One body must hold a motor and a ball screw side by side and let both swing on trunnions inside a powered ankle. Datum: the point where the trunnion axis (y) crosses the screw's axis (z up). The motor's axis is at x −27.75.

- Screw bearing: 24 mm outside, 15 high, top at z 21.3. A retainer presses on it, with M3 screws on 22 × 26 mm.
- Screw: 12 mm shank, passing down through the body.
- Motor: stator 38 mm outside, z −11.5 to 0.5, with windings 35.5 mm across up to z 4.8. The rotor's upper bearing is 13 × 5 mm, with its lower face at z 6. A cap closes the motor from below at z −18.
- Trunnion pins: 9 mm seats, and 12.5 mm collars whose outer faces are at y ±16.9.
- The ankle's walls at y ±18 carry soft heat pads, 1.5 mm thick when free, which want 0.3 mm of squeeze. The pads reach from x −7 to 9.5 and from z −17 to 11. Round the motor, from x −50 to −8 and up to z 8, the walls stand back to y ±28, and the circuit boards on them reach in to y ±23.4.

The screw pulls and pushes with 4.3 kN. The motor sheds about 11 W. 200 a year.

Belt centres, bearing seats and trunnions must keep their places under 4.3 kN, and the same metal has to carry heat away. That calls for one solid piece, milled from 7075-T6.

The flanks stand at y ±16.8, so the pads are squeezed to 1.2 mm. They reach from z −18 to 13, beside the stator, which shortens the heat's way out.

The screw's bearing sits on a floor at z 6.3. The ring between 16 and 24 mm carries the pull at 4,300 / 251 mm² = 17 MPa. The trunnion seats are one 9 mm bore reamed from flank to flank, so both pins are in line. Recesses 13 mm wide and 0.9 mm deep take their collars.

The stator is bonded into a 38 mm bore with a 2 mm wall round it, and the same set-up bores the seat for the rotor's bearing, 12.995 mm for a light press. Four ears with M2.5 threads hold the cap, and a 5 mm hole lets the motor's leads out.

The model, in CadQuery:

```python
"""Drive housing."""

import math
import cadquery as cq

pocket_r = 4.2
belt_centres = 27.75
block_x, block_half, block_z = (-14, 15), 16.8, (-18, 13)  # its flanks give the stator's heat to the pads on the ankle's walls
block_notch = (10, -7)  # between the flanks, behind the screw: half width, up to z
cup_r, cup_z, boss_r, boss_top = 21, (block_z[0], 8), 8.5, block_z[1]
stator_d = 38
stack_z = (-11.5, 0.5)
winding_d = 35.5
winding_z = (-17.5, 4.8)
motor_bearing, motor_bearing_z, bearing_lip_d = (6, 13, 5), (-20, 6), 10.5
bearing_seat_d = 12.995
winding_gap = 0.5
screw_room_d, ring_relief, small_thread = 13.2, (16, 0.5), 6.5
screw_bearing = (6, 24, 15)
retainer_holes = (22, 26)
bearing_proud = 8.3
ear_at, ear_angle, ear_r = 22.3, 40, 3.3
lead_at = (-12.6, 7.3)
lead_hole = 5
collar_y = 16.9
trunnion_seat = (9, 7)
trunnion_collar = (12.5, 1)
collar_room = 13
motor_x = -belt_centres
bearing_top = block_z[1] + bearing_proud
screw_bearing_z = bearing_top - screw_bearing[2]
upper_seat_z, winding_roof = motor_bearing_z[1] + motor_bearing[2] + 0.1, winding_z[1] + winding_gap
ear_places = [(i * ear_at * math.cos(math.radians(ear_angle)), j * ear_at * math.sin(math.radians(ear_angle))) for i in (-1, 1) for j in (-1, 1)]
pitches = {2: 0.4, 2.5: 0.45, 3: 0.5, 4: 0.7, 5: 0.8, 6: 1, 8: 1.25}
drill_point = 0.3  # of a drill's diameter, at 118 degrees
lead_in = 0.3
root_r = 0.6  # at the shoulders of hardened shafts
web_r = 3.2


def turned(profile):
    """A solid of revolution about z from corners (radius, z)."""
    return cq.Workplane("XZ").polyline(profile).close().revolve(360, (0, 0), (0, 1))


def tapped(d, thread):
    """A blind metric thread, with three pitches of the tap drill under it."""
    core, depth = d - pitches[d], thread + 3 * pitches[d]
    return turned([(0, 0), (d / 2, 0), (d / 2, -thread), (core / 2, -thread), (core / 2, -depth), (0, -depth - drill_point * core)])


def pin_bore(d, face, chamfered=lead_in):
    """One reamed hole from face to face, which holds a pin at each end in line."""
    r = d / 2
    return turned([(0, -face), (r + chamfered, -face), (r, chamfered - face), (r, face - chamfered), (r + chamfered, face), (0, face)])


# cup with its ears
cup = (
    cq.Sketch()
    .circle(cup_r)
    .push(ear_places)
    .circle(ear_r)
    .reset()
    .clean()
    .vertices()
    .filter(lambda v: abs(math.hypot(v.X, v.Y) - cup_r) < 1e-3 and abs(v.Y) > 1)
    .fillet(web_r)
    .reset()
)
housing = cq.Workplane("XY", origin=(motor_x, 0, cup_z[0])).placeSketch(cup).extrude(cup_z[1] - cup_z[0])

# block, notched behind the screw
block = (
    cq.Workplane("XY", origin=(0, 0, block_z[0]))
    .center((block_x[0] + block_x[1]) / 2, 0)
    .rect(block_x[1] - block_x[0], 2 * block_half)
    .extrude(block_z[1] - block_z[0])
    .edges("|Z")
    .fillet(5)
)
notch = (
    cq.Workplane("XY", origin=(block_x[1], 0, block_z[0]))
    .rect(2 * block_x[1], 2 * block_notch[0])
    .extrude(block_notch[1] - block_z[0])
    .edges("|Z")
    .fillet(pocket_r)
)
housing = housing.union(block.cut(notch))

# boss over the motor's bearing, joined to the block
boss = cq.Workplane("XY", origin=(motor_x, 0, cup_z[1])).circle(boss_r).extrude(boss_top - cup_z[1])
web = (
    cq.Workplane("XY", origin=(0, 0, cup_z[1]))
    .moveTo(motor_x, -boss_r)
    .lineTo(block_x[0] - web_r, -boss_r)
    .tangentArcPoint((block_x[0], -boss_r - web_r), relative=False)
    .lineTo(block_x[0], -boss_r - 3.3)
    .lineTo(0, 0)
    .lineTo(block_x[0], boss_r + 3.3)
    .lineTo(block_x[0], boss_r + web_r)
    .tangentArcPoint((block_x[0] - web_r, boss_r), relative=False)
    .lineTo(motor_x, boss_r)
    .close()
    .extrude(boss_top - cup_z[1])
)
housing = housing.union(boss.union(web))

# motor's room and bearing seat
motor_room = turned([
    (0, cup_z[0]),
    (stator_d / 2 + lead_in, cup_z[0]),
    (stator_d / 2, cup_z[0] + lead_in),
    (stator_d / 2, stack_z[1]),
    ((winding_d + winding_gap) / 2, stack_z[1]),
    ((winding_d + winding_gap) / 2, winding_roof),
    (bearing_seat_d / 2 + lead_in, winding_roof),
    (bearing_seat_d / 2, winding_roof + lead_in),
    (bearing_seat_d / 2, upper_seat_z),
    (bearing_lip_d / 2, upper_seat_z),
    (bearing_lip_d / 2, boss_top),
    (0, boss_top),
])
housing = housing.cut(motor_room.translate((motor_x, 0, 0)))

# screw's room and bearing seat
screw_room = turned([
    (0, block_z[1]),
    (screw_bearing[1] / 2 + lead_in, block_z[1]),
    (screw_bearing[1] / 2, block_z[1] - lead_in),
    (screw_bearing[1] / 2, screw_bearing_z),
    (ring_relief[0] / 2, screw_bearing_z),
    (ring_relief[0] / 2, screw_bearing_z - ring_relief[1]),
    (screw_room_d / 2, screw_bearing_z - ring_relief[1]),
    (screw_room_d / 2, cup_z[0]),
    (0, cup_z[0]),
])
housing = housing.cut(screw_room)

# hole for the motor's leads
housing = housing.cut(
    cq.Workplane("XY", origin=(motor_x + lead_at[0], lead_at[1], cup_z[1])).circle(lead_hole / 2).extrude(-4)
)

# threads for the retainer, and in the ears from below
for i in (-1, 1):
    for j in (-1, 1):
        housing = housing.cut(tapped(3, small_thread).translate((i * retainer_holes[0] / 2, j * retainer_holes[1] / 2, block_z[1])))
ear_thread = tapped(2.5, small_thread).rotate((0, 0, 0), (1, 0, 0), 180)
for x, y in ear_places:
    housing = housing.cut(ear_thread.translate((motor_x + x, y, cup_z[0])))

# trunnions' bore, with room for their collars
housing = housing.cut(pin_bore(trunnion_seat[0], collar_y - trunnion_collar[1], root_r).rotate((0, 0, 0), (1, 0, 0), 90))
for way in (-1, 1):
    housing = housing.cut(
        cq.Workplane("XZ", origin=(0, way * collar_y, 0)).circle(collar_room / 2).extrude(way * trunnion_collar[1])
    )

result = housing
```
